Two of these pistons face each other in a 75 mm air cylinder and turn a pinion between them through 90 degrees. The datum is the pinion's axis, which crosses the cylinder's. The pinion has 18 teeth of module 2 and 20 degrees, is 32 mm wide and 40 mm over the tips, and each piston drives it on its own side, 18 mm off the cylinder's axis. The stroke is 28.3 mm, plus 1.6 mm of adjustment at each end, and the cylinder ends 70 mm from the datum. Air at 6 bar, at times 8, pushes each piston with up to 3.5 kN from either side. The tooth force also presses the piston sideways towards the wall. The yearly need is 6,000.

Head and rack are one A380 die casting, with the teeth and ring grooves machined afterwards. At 8 bar a single tooth sees 3,534 / (28 × 2 × 0.48) = 131 MPa, against a yield of 160.

The head is 12 mm long and starts 28 mm from the pinion's axis when shut. Its outer face ends the stroke at 68.3 mm, or 69.8 mm fully adjusted. It has one groove for an O-ring and one for a guide ring. Inside them it is hollowed to a 5 mm plate with three ribs.

The rack is 60 mm long, so when shut its tip reaches 4 mm into the opposite head. An 8 mm pocket there leaves room for the adjustment.

Behind the teeth a 6 mm web joins a back flange, with a flat and a peg hole for a plastic shoe that takes the side load. A 12 mm radius blends the rack into the head, where bending is highest.

The part in build123d (millimetres):

```python
"""Piston, about the middle of its head's inner face, 28 mm from the pinion's axis when shut; Z points outwards along the cylinder, X from its axis to the rack."""

from collections import namedtuple
from math import ceil, pi, radians, sqrt, tan
from build123d import *

UP = (0, 0, 1)
DOWN = (0, 0, -1)
LEFT = (-1, 0, 0)
SIDES = (-1, 1)
FOOT = (Align.CENTER, Align.CENTER, Align.MIN)
CUT, KEEP = Mode.SUBTRACT, Mode.INTERSECT
Holes = namedtuple("Holes", "kind d depth way places")  # kind: drill, flat, ream, bore, tap, port (tapped, with a flat floor), or lead (the cone that leads a seal into a bore)
G18, G14, GLAND = 9.73, 13.16, 20
PITCH = {3: 0.5, 4: 0.7, 5: 0.8, 6: 1, 8: 1.25, G18: 0.907, G14: 1.337, GLAND: 1.5}
DIE_STOCK = 0.6
LEAD_SLOPE = tan(radians(30))
CYLINDER_D = 75
MODULE = 2
PINION_TEETH = 18
RACK_LINE = MODULE * PINION_TEETH / 2
PISTON_Y, PISTON_T, PISTON_D, RACK_L, RACK_W = 28, 12, CYLINDER_D - 0.5, 60, 28
NEST_R, NEST_X, NEST_DEPTH, PISTON_WEB = 31.5, -14.5, 8, 4  # when shut, the tip of each rack lies in a pocket of the other piston
RACK_GAPS = [k * pi * MODULE - PISTON_Y for k in range(-5, 2)]
PISTON_GROOVES = [(CYLINDER_D - 5.3, 2, 3.8), (CYLINDER_D - 3, 7.3, 3.15)]
PISTON_RIBS, PISTON_RIB_T, RACK_WEB, RACK_ROOT_R = (-11, 0, 11), 4.5, 6, 12  # the rack blends into the head
SHOE_X, SHOE_Z, SHOE_L, PEG_D = 34, -39.5, 20, 3
PISTON_HOLES = [Holes("drill", PEG_D, 4, LEFT, [(SHOE_X, 0, SHOE_Z)])]


def rod(d, length, places=((0, 0, 0),), way=UP, mode=Mode.ADD, draft=0):
    with Locations(*[Plane(p, z_dir=way) for p in places]):
        if draft:
            Cone(d / 2, d / 2 - length * tan(radians(draft)), length, align=FOOT, mode=mode)
        else:
            Cylinder(d / 2, length, align=FOOT, mode=mode)


def block(size, *places, mode=Mode.ADD):
    with Locations(*places):
        Box(*size, align=FOOT, mode=mode)


def pilot(h):
    """Diameter and depth of the drill that makes or prepares a hole."""
    if h.kind in ("tap", "port"):
        return round(h.d - PITCH[h.d] + 0.01, 1), h.depth + 1.6 * PITCH[h.d]
    return {"ream": (ceil(2 * h.d - 1) / 2 if h.d > 13 else round(h.d - 0.2, 1), h.depth + 0.6), "bore": (ceil(2 * h.d - 1) / 2, h.depth)}.get(h.kind, (h.d, h.depth))


def drill(table):
    for h in table:
        d, depth = pilot(h)
        point = d / 2 / tan(radians(59)) if h.kind in ("drill", "ream", "tap") else 0
        side = [(d / 2 + depth * LEAD_SLOPE, 0)] if h.kind == "lead" else [(h.d / 2, 0), (h.d / 2, h.depth), (d / 2, h.depth)]
        tool = spun(dict.fromkeys([(0, 0), *side, (d / 2, depth), (0, depth + point)]))
        with Locations(*[Plane(p, z_dir=h.way) for p in h.places]):
            add(tool, mode=CUT)


def rounded(points):
    """A polygon; a third number rounds that corner."""
    with BuildSketch() as sketch:
        with BuildLine():
            Polyline([p[:2] for p in points], close=True)
        make_face()
        for p in points:
            if p[2:]:
                fillet(sketch.vertices().sort_by_distance((*p[:2], 0))[0], p[2])
    return sketch.sketch


def spun(points):
    with BuildPart() as part:
        with BuildSketch(Plane.XZ):
            add(rounded(points))
        revolve()
    return part.part


def contour(steps, edge=0.4):
    """Radius and height along a shaft, from its start and the diameter and end of each step; outer corners are chamfered."""
    points, z, sizes = [], steps[0], [0, *(d for d, _ in steps[1:]), 0]
    for (d, end), before, after in zip(steps[1:], sizes, sizes[2:]):
        points += [(d / 2 - edge, z), (d / 2, z + edge)] if d > before else [(d / 2, z)]
        points += [(d / 2, end - edge), (d / 2 - edge, end)] if d > after else [(d / 2, end)]
        z = end
    return [(0, steps[0]), *points, (0, z)]


def groove(grooves):
    for root, z, width in grooves:
        add(ring(root, root + 12, width, z), mode=CUT)


def ring(bore, outside, height, z=0):
    return spun([(bore / 2, z), (outside / 2, z), (outside / 2, z + height), (bore / 2, z + height)])


def tooth_gap(module, line, z=0, play=0):
    """The gap of a rack or worm whose teeth point to +x."""
    corners = [(line + h * module, module * (pi / 4 + h * tan(radians(20))) + play / 2) for h in (-1.25, 1.2)]
    return [(x, z - w) for x, w in corners] + [(x, z + w) for x, w in corners[::-1]]


def rack_gaps():
    with BuildSketch() as sketch:
        for z in RACK_GAPS:
            add(rounded([(-x, y) for x, y in tooth_gap(MODULE, -RACK_LINE, z)[::-1]]))
    return sketch.sketch


def rack_slide(side):
    """The room in front of half the rack, which a slide of the die fills; its draft leaves the stock on the teeth."""
    tip, root, last = RACK_LINE - MODULE + 0.7, RACK_LINE + MODULE, RACK_GAPS[-1]
    with BuildPart() as part:
        with BuildSketch(Plane.XZ.offset(-40 * side)):
            add(rounded([(5, 0.8), (5, -RACK_L - 6), (tip, -RACK_L - 6), (tip, last + 4), (root, last + 5.5), (root, 0.8, RACK_ROOT_R)]))
            add(rack_gaps())
        extrude(amount=40, dir=(0, -side, 0), taper=1)
    return part.part


def nest(wall):
    reach = sqrt((NEST_R + wall) ** 2 - (RACK_W / 2 + 1 + wall) ** 2)
    half = [(NEST_X + wall, RACK_W / 2 + 1 + wall, 2 + wall), (-reach, RACK_W / 2 + 1 + wall, 2 + wall), (-NEST_R - wall, 4, 4)]
    return rounded(half + [(x, -y, r) for x, y, r in half[::-1]])


def root_pins():  # the die's pins that core the rack's root between the ribs
    with BuildPart() as part:
        rod(5, 6.5, [(RACK_LINE + 3.5, y / 2, 5) for y in PISTON_RIBS[::2]], DOWN, draft=5)
    return part.part


def piston_casting(stock=DIE_STOCK):
    r = PISTON_D / 2 + stock
    rack = [(RACK_LINE - RACK_ROOT_R + 1, RACK_W / 2 + 0.5, 1.5), (26.5, RACK_W / 2 + 0.5, 1.5), (26.5, RACK_WEB / 2, 1)]
    with BuildPart() as part:
        add(spun([(0, 0), (r + 0.3, 0), (r, PISTON_T + stock), (r - 6, PISTON_T + stock), (r - 6.6, 5, 1.5), (0, 5)]))
        with BuildSketch(Plane.XY.offset(4.5)):
            with Locations(*[(0, y) for y in PISTON_RIBS]):
                Rectangle(2 * r - 10, PISTON_RIB_T + 0.5)
            add(nest(PISTON_WEB))
        extrude(amount=PISTON_T - 4.8, taper=2)
        for half, length in ((rack + [(31.3, RACK_WEB / 2, 1)], RACK_L), (rack + [(31, RACK_WEB / 2, 1), (31, 12, 1.2), (34.7, 12, 1.2), (36.5, 3, 4)], RACK_L - NEST_DEPTH)):
            with BuildSketch():
                add(rounded([(x, -y, c) for x, y, c in half] + half[::-1]))
            extrude(amount=-length, taper=0.7)
        extrude(nest(0), NEST_DEPTH, UP, taper=3, mode=CUT)
        add(root_pins(), mode=CUT)
        add([rack_slide(s) for s in SIDES], mode=CUT)
    return part.part


with BuildPart() as part:
    add(piston_casting())
    add(spun(contour([-RACK_L - 1, (PISTON_D, PISTON_T)])), mode=KEEP)
    groove(PISTON_GROOVES)
    extrude(Plane.XZ * rack_gaps(), RACK_W, both=True, mode=CUT)
    block((10, RACK_W, SHOE_L + 0.3), (SHOE_X + 5, 0, SHOE_Z - SHOE_L / 2 - 0.15), mode=CUT)
    drill(PISTON_HOLES)

result = part.part
```
